- Fixed internal gear of a small planetary stage that moves an elbow slowly back and forth. 200 a year.
- Datum: the stage's axis; angles from the direction of the motor.
- Inside run three planets, module 1, 17 teeth, 20° flanks, 5.5 mm wide, on a 21 mm radius. Their sun has 25 teeth.
- It lies on a flat aluminium deck and carries a lid with the output bearing. The planets start 0.1 mm above the deck; the shaft's flange over them starts at 5.7 mm, and the bearing must start at 6.35 mm.
- M4 screws at 90°, 175° and 293°, and 4 mm dowels at 110° and 240°, all on a 39 mm radius, pass through into the deck.
- Room: 45.5 mm radius, but only 34 mm where x exceeds 24.5 mm toward the motor. Housing posts 9.2 mm across stand on the 39 mm radius at 140°, 210° and 270°.
- Output torque 42 N m at most; packed in grease.

Sun and planets fix the tooth count: 25 + 2 x 17 = 59. The ring takes 59/84 of the output torque, 29.5 N m. That is 1,000 N at the pitch circle, or 333 N per planet, 61 N per millimetre of face. Quenched and tempered 42CrMo4 suits that at slow speed, and can still be broached.

The ring is also the spacer between deck and bearing, so its thickness sets the planets' end play. It is cut from thicker plate and faced on both sides to 6.35 mm.

The outline is 44 mm in radius where there is room. Toward the motor it drops to a bare rim of 33.5 mm, which leaves 2.75 mm behind the tooth roots. Three open notches, 10.4 mm wide, let the housing posts pass. The laser makes this outline at no extra cost. Bore and dowel holes are made in one set-up, so the teeth stay centred; the screws only clamp.

CAD program (CadQuery, mm):

```python
"""Ring gear."""

import math
import cadquery as cq

MODULE = 1
BACKLASH = 0.1
SUN_TEETH = 25
PLANET_TEETH = 17
ANNULUS_TEETH = SUN_TEETH + 2 * PLANET_TEETH
ANNULUS_T = 6.35
ANNULUS_R, ANNULUS_FLAT, ANNULUS_RIM_R, ANNULUS_TIP_R = 44, 21, 33.5, 28.7
GEAR_SCREW_R, GEAR_SCREW_ANGLES, GEAR_DOWEL_ANGLES = 39, (90, 175, 293), (110, 240)
COVER_SCREW_R = 39
COVER_SCREW_ANGLES = (140, 210, 270)


def polar(r, angle):
    return r * math.cos(math.radians(angle)), r * math.sin(math.radians(angle))


GEAR_SCREWS, GEAR_DOWELS = ([polar(GEAR_SCREW_R, a) for a in angles] for angles in (GEAR_SCREW_ANGLES, GEAR_DOWEL_ANGLES))


def flank(teeth, root, tip, thinner=BACKLASH):
    """Radius and half angle of a 20 degree involute tooth, from its root to its tip."""
    r, pressure = MODULE * teeth / 2, math.radians(20)
    base = r * math.cos(pressure)
    involute = lambda a: math.tan(a) - a
    half = lambda x: math.degrees(math.pi / teeth / 2 - thinner / 2 / r + involute(pressure) - involute(math.acos(min(base / x, 1))))
    start = max(base, root)
    return [(x, half(x)) for x in [start + (tip - start) * k / 4 for k in range(5)]]


def gear_outline(teeth, points):
    """A tooth stands on the x axis."""
    root, foot = points[0]
    outline = cq.Workplane("XY").moveTo(*polar(root, -foot))
    for k in range(teeth):
        a = 360 / teeth * k
        rise, fall = ([polar(x, a + s * half) for x, half in points] for s in (-1, 1))
        outline = outline.spline(rise[1:], includeCurrent=True).lineTo(*fall[-1]).spline(fall[-2::-1], includeCurrent=True)
        if k < teeth - 1:
            outline = outline.lineTo(*polar(root, a + 360 / teeth - foot))
    return outline.close()


def annulus_gaps():
    return flank(ANNULUS_TEETH, ANNULUS_TIP_R, MODULE * (ANNULUS_TEETH / 2 + 1.25), -BACKLASH)


gear = (
    cq.Workplane("XY")
    .circle(ANNULUS_R)
    .extrude(ANNULUS_T)
    .moveTo(ANNULUS_FLAT, -50)
    .rect(50 - ANNULUS_FLAT, 100, centered=False)
    .cutBlind(ANNULUS_T)
    .moveTo(0, 0)
    .circle(ANNULUS_RIM_R)
    .extrude(ANNULUS_T)
    .edges("|Z")
    .filter(lambda e: abs(e.Center().x - ANNULUS_FLAT) < 0.01 and abs(e.Center().y) < ANNULUS_RIM_R)
    .fillet(4.2)
)

# the housing's bosses pass here
for angle in COVER_SCREW_ANGLES:
    boss = cq.Workplane("XY").pushPoints([polar(COVER_SCREW_R + 5, angle)]).slot2D(10 + 10.4, 10.4, angle)
    gear = gear.cut(boss.extrude(ANNULUS_T))

gear = gear.cut(gear_outline(ANNULUS_TEETH, annulus_gaps()).extrude(ANNULUS_T))

result = (
    gear.faces(">Z")
    .workplane(origin=(0, 0, 0))
    .pushPoints(GEAR_SCREWS)
    .hole(4.5)
    .pushPoints(GEAR_DOWELS)
    .hole(4.02)
)
```
